Design the upright that carries a children's scooter's sliding handlebar; heights run from the top of the headset's lock nut. A 25.4 mm steerer enters it up to 45.5 mm, clamps 13 mm tall with 28 mm bores squeeze both ends (lugs behind at the foot, in front at the top), and a bush, 25.6 mm across and 28 mm long, hangs in it from a flange at 331 mm, with two 7.8 mm pips behind, 7 and 21 mm below the flange. In front, a 5 mm sprung button must catch at 183, 233 and 283 mm and a grip holder's 2.4 mm key sits at 304 to 309 mm; behind, a screw with a 5.5 mm head is driven into the inner tube at 148 mm; the bar is pulled with 200 N up to 557 mm high, outdoors, 60,000 a year.

Clamps and bush leave a tube of 28 mm with a 1.2 mm wall, which is stock. The bar's pull is greatest where the steerer stops helping: 200 N x 512 mm / 649 mm3 = 158 MPa. That is why I take S355 steel, which yields at 355.

The tube is 330.5 mm long and starts 0.5 mm above the nut, so that it never bears on it. Each end has a 3 mm slit, 28 mm long, in front, so that the clamps can close it. The upper slit also takes the holder's key. The foot has a second slit behind, because with one alone the ring's own stiffness would use up much of the clamp's pull.

Three 6 mm holes in front catch the button. Behind, two 8 mm holes hold the pips, and a 6 mm hole lets the screw's head through. It is sawn, milled and powder-coated. The slit foot should be tested in bending.

The model, in FreeCAD:

```python
"""Column. Z runs up from 114.5 mm below the top of the lock nut; the front is at -Y."""

import FreeCAD as App
import Part
from FreeCAD import Vector

TAPPING_HEAD = 5.5
COLUMN_D, COLUMN_Z0, COLUMN_Z1 = 28, 115, 445.5
SLIT_W, SLIT_L = 3, 28
HOLE_D, HOLE_PITCH, HOLES = 6, 50, 3
COLUMN_WALL, BUTTON_Z = 1.2, 247.5  # at the lowest height the button lies one pitch under the holes
BUSH_L = 28
PIP_D = 8
PIPS_DOWN = (7, 21)
HEIGHT_TRAVEL = HOLES * HOLE_PITCH + 2
STOP_Z = COLUMN_Z1 - BUSH_L - HEIGHT_TRAVEL - TAPPING_HEAD / 2  # the inner tube's stop screw meets the bush's lower end just past the top hole

FRONT, BACK = Vector(0, -1, 0), Vector(0, 1, 0)


def tube(d, wall, z0, z1):
    outer = Part.makeCylinder(d / 2, z1 - z0, Vector(0, 0, z0))
    inner = Part.makeCylinder(d / 2 - wall, z1 - z0, Vector(0, 0, z0))
    return outer.cut(inner)


def slit(z, side):
    r = SLIT_W / 2
    low, high = z - SLIT_L, z + SLIT_L
    a, b = Vector(-r, 0, low + r), Vector(r, 0, low + r)
    c, d = Vector(r, 0, high - r), Vector(-r, 0, high - r)
    outline = Part.Wire([
        Part.Arc(a, Vector(0, 0, low), b).toShape(),
        Part.LineSegment(b, c).toShape(),
        Part.Arc(c, Vector(0, 0, high), d).toShape(),
        Part.LineSegment(d, a).toShape(),
    ])
    return Part.Face(outline).extrude(side * COLUMN_D)


def hole(d, z, side):
    return Part.makeCylinder(d / 2, COLUMN_D, Vector(0, 0, z), side)


front = [slit(z, FRONT) for z in (COLUMN_Z0, COLUMN_Z1)]
front += [hole(HOLE_D, BUTTON_Z + HOLE_PITCH * (i + 1), FRONT) for i in range(HOLES)]

# at the back: a second slit under the lower clamp's lugs, holes for the bush's pips, and the stop screw's way in
back = [slit(COLUMN_Z0, BACK)]
back += [hole(PIP_D, COLUMN_Z1 - down, BACK) for down in PIPS_DOWN]
back.append(hole(HOLE_D, STOP_Z, BACK))

column = tube(COLUMN_D, COLUMN_WALL, COLUMN_Z0, COLUMN_Z1).cut(front).cut(back)

result = column
Part.show(result)
```
